We need the right-hand wall of a machine cabinet in a bakery that is washed down daily. Positions are given as depth behind the cabinet's front face and height above its deck.

The cabinet is 526 mm deep and 624 mm high. Its front and top are one 1.5 mm sheet, with a 1.5 mm inside radius where they meet, and they lap over this wall's edges. At the rear, the top has a lip that hangs down 24 mm. The door's gasket presses on the rear plane, in a band 14 to 24 mm in from the wall's outer face. Two weld-on hinges at heights 114 and 484 carry a 6 kg door from this wall.

The wall also takes:

- a filter fan for a 125 mm square cut-out, centred at 420/464, whose tongues catch behind 1.5 mm sheet
- an M20 cable gland at 400/94
- an M5 earth stud at 450/94
- a 10 mm blanking plug at 16/284

150 a year.

The fan's tongues settle the thickness: 1.5 mm. Daily washing settles the material, 304 stainless. At 150 a year the wall is laser-cut with all its openings and folded once on a press brake, then welded to the deck and to the front and top sheet.

The flat part starts 1.5 mm behind the front face and ends 1.5 mm under the top, so both lap it. Its upper front corner is rounded to 1.5 mm to lie in their bend.

The rear edge is folded inward by 24 mm, with an inside radius of one thickness. That gives the gasket its whole band, stiffens the free edge and gives the hinges a flat to be welded to. The fold is 599.5 mm high and stops 0.5 mm below the top's lip, so the two don't collide.

Above the fold, from height 600 upward, the flat part runs on to a depth of 524.5 mm, where the lip's inner face lies. If it ended at 523 mm, where the fold's bend begins, it would leave a slit 1.5 mm wide and about 22 mm high, open to the wash water. The upper rear corner is rounded to 1.5 mm like the front one. The weld to the top sheet closes this joint and the 0.5 mm under the lip.

The gland's hole is 20.5 mm and the earth stud's 5.5 mm. The fan's window has 0.5 mm corners, since its body is square.

The part in CadQuery (millimetres):

```python
"""Right side."""

import cadquery as cq

CLEAR = {4: 4.5, 5: 5.5, 6: 6.6, 8: 9, 10: 11, 12: 13}
TOP = 760
SKIN = 1.5
DEPTH, LIP = 526, 24  # cabinet's depth and its rim behind the door
DECK_Z = 136
SIDE_PLUG = (16, 420)
GLAND_AT = (400, 230)
EARTH_AT = (450, 230)
FAN_AT = (420, 600)
FAN_CUT = 125


def folded_rim():
    """The strip of sheet folded up along the door side, with an inside radius of SKIN."""
    return (
        cq.Workplane("XZ", origin=(0, DECK_Z, 0))
        .moveTo(DEPTH - 10, 0)
        .lineTo(DEPTH - 2 * SKIN, 0)
        .tangentArcPoint((DEPTH, 2 * SKIN), relative=False)
        .lineTo(DEPTH, LIP)
        .lineTo(DEPTH - SKIN, LIP)
        .lineTo(DEPTH - SKIN, 2 * SKIN)
        .tangentArcPoint((DEPTH - 2 * SKIN, SKIN), relative=False)
        .lineTo(DEPTH - 10, SKIN)
        .close()
        .extrude(-(TOP - LIP - 0.5 - DECK_Z))
    )


def side_panel():
    """x is the depth behind the cabinet's front face, and y the height above the floor, with the deck at DECK_Z.

    The rim points up here, and down in the mirrored result.
    """
    fan_window = (
        cq.Workplane("XY")
        .box(FAN_CUT, FAN_CUT, SKIN, centered=(True, True, False))
        .edges("|Z")
        .fillet(0.5)
        .translate((*FAN_AT, 0))
    )
    # The flat runs on to the inside of the top's lip, but below the lip it ends where the fold's bend begins
    bend_room = (
        cq.Workplane("XY", origin=(DEPTH - 2 * SKIN, DECK_Z, 0))
        .box(SKIN, TOP - LIP - DECK_Z, SKIN, centered=False)
    )
    return (
        cq.Workplane("XY", origin=(SKIN, DECK_Z, 0))
        .box(DEPTH - 2 * SKIN, TOP - SKIN - DECK_Z, SKIN, centered=False)
        .edges("|Z and >Y")
        .fillet(SKIN)
        .faces(">Z")
        .workplane(origin=(0, 0, 0))
        .pushPoints([GLAND_AT])
        .hole(20.5)
        .pushPoints([SIDE_PLUG])
        .hole(10)
        .pushPoints([EARTH_AT])
        .hole(CLEAR[5])
        .cut(fan_window)
        .cut(bend_room)
        .union(folded_rim())
    )


result = side_panel().mirror("XY")
```
